Please design the large gear of a spur stage. It turns a 15.01 mm shaft through a parallel key, 5 × 5 × 16. Datum: the shaft axis, with z = 0 on the face of the ball bearing behind the gear. A toothed shoulder on the shaft begins at z = 18. The bearing's outer ring, which stands still, starts at 26.5 mm diameter, and the housing floor beyond it is also at z = 0. The mating idler has 52 teeth, module 1, 20 degrees, profile shift -0.3; it lies 71 mm away and spans z = 1 to 15. A plate with a 28 mm bore turns at another speed from z = 17 upward. The gear room is 101 mm across. Peak torque is 27 N m either way, at 533 rpm, in grease. This gear gives 0.05 mm of the mesh's play. Tooth flanks cannot be ground here. Quantity: 400 a year.

With 71 mm centres and a 52-tooth mate, the gear has 142 - 52 = 90 teeth. It takes a shift of +0.3 to balance the idler's. At the pitch radius of 45 mm the peak force is 600 N, or 50 N per millimetre over a 12 mm face. The idler overlaps that face by 1 mm at each end.

I choose 16MnCr5, hobbed and case-hardened, with the bore ground afterwards. The hub is 24 mm across, so it bears on the bearing's inner ring and misses the outer one. It fills the 18 mm up to the shoulder and passes the plate's bore with 2 mm of air. The rim starts 2 mm above the floor.

Six 18 mm holes take out about 0.14 kg and leave 8 mm under the teeth. The thinnest wall is the hub at the keyway's corners, 2.0 mm, so these have a 0.5 mm radius.

The part in CadQuery (millimetres):

```python
"""Driven gear."""

import math
import cadquery as cq


def polar(radius, angle, centre=(0, 0)):
    return centre[0] + radius * math.cos(math.radians(angle)), centre[1] + radius * math.sin(math.radians(angle))


def bolt_circle(diameter, count, first=0):
    return [polar(diameter / 2, first + 360 * k / count) for k in range(count)]


LEAD = 0.5
MODULE, PRESSURE_ANGLE, BACKLASH, SHIFT = 1, 20, 0.05, 0.3
DRIVEN_TEETH = 90
SUN_BEARING = (15, 32, 9)
KEY_W = 5
KEY_HUB_DEPTH = 2.3
KEYWAY_R = 0.5
DRIVEN_HUB_D, DRIVEN_HUB_L, DRIVEN_RIM_Z, DRIVEN_W, DRIVEN_BLEND = 24, 18, 2, 12, 1
DRIVEN_HOLES, DRIVEN_HOLE_D = bolt_circle(54, 6, 30), 18


def tooth_flank(teeth, shift=0):
    """(radius, angle from the tooth's middle) up one involute flank."""
    pitch, pressure = MODULE * teeth / 2, math.radians(PRESSURE_ANGLE)
    base, involute = pitch * math.cos(pressure), lambda a: math.tan(a) - a
    root = pitch - MODULE * (1.25 - shift)
    tip = pitch + MODULE * (1 + shift)
    thickness = MODULE * (math.pi / 2 + 2 * shift * math.tan(pressure)) - BACKLASH
    angle = lambda r: math.degrees(thickness / (2 * pitch) + involute(pressure) - involute(math.acos(base / r)))
    return [(r, angle(r)) for r in (root, (root + tip) / 2, tip)]


def gear_outline(teeth, shift=0, z=0):
    """A tooth stands on +x."""
    flank, step = tooth_flank(teeth, shift), 360 / teeth
    (root, root_angle), (tip, _) = flank[0], flank[-1]
    sketch = cq.Workplane("XY", origin=(0, 0, z)).moveTo(*polar(root, -root_angle))
    for k in range(teeth):
        middle = step * k
        rising, falling = [[polar(r, middle + side * a) for r, a in flank] for side in (-1, 1)]
        sketch = (
            sketch.threePointArc(rising[1], rising[2])
            .threePointArc(polar(tip, middle), falling[2])
            .threePointArc(falling[1], falling[0])
            .threePointArc(polar(root, middle + step / 2), polar(root, middle + step - root_angle))
        )
    return sketch.close()


def hub_keyway():
    floor = SUN_BEARING[0] / 2 + KEY_HUB_DEPTH
    return (
        cq.Workplane("XY")
        .box(floor, KEY_W, DRIVEN_HUB_L, centered=(False, True, False))
        .edges("|Z and >X")
        .fillet(KEYWAY_R)
    )


hub, top, web = DRIVEN_HUB_D / 2, DRIVEN_RIM_Z + DRIVEN_W, DRIVEN_HUB_D / 2 + 2 * DRIVEN_BLEND

turned_hub = (
    cq.Workplane("XZ")
    .moveTo(0, 0)
    .lineTo(hub, 0)
    .lineTo(hub, DRIVEN_RIM_Z - DRIVEN_BLEND)
    .tangentArcPoint((hub + DRIVEN_BLEND, DRIVEN_RIM_Z), relative=False)
    .lineTo(web, DRIVEN_RIM_Z)
    .lineTo(web, top)
    .lineTo(hub + DRIVEN_BLEND, top)
    .tangentArcPoint((hub, top + DRIVEN_BLEND), relative=False)
    .lineTo(hub, DRIVEN_HUB_L)
    .lineTo(0, DRIVEN_HUB_L)
    .close()
    .revolve(360, (0, 0, 0), (0, 1, 0))
)

gear = (
    gear_outline(DRIVEN_TEETH, SHIFT, z=DRIVEN_RIM_Z)
    .extrude(DRIVEN_W)
    .union(turned_hub)
    .faces(">Z")
    .workplane(origin=(0, 0, 0))
    .cskHole(SUN_BEARING[0], SUN_BEARING[0] + 2 * LEAD, 90)
    .faces(">Z")
    .workplane(origin=(0, 0, 0))
    .pushPoints(DRIVEN_HOLES)
    .hole(DRIVEN_HOLE_D)
    .cut(hub_keyway())
)

result = gear
```
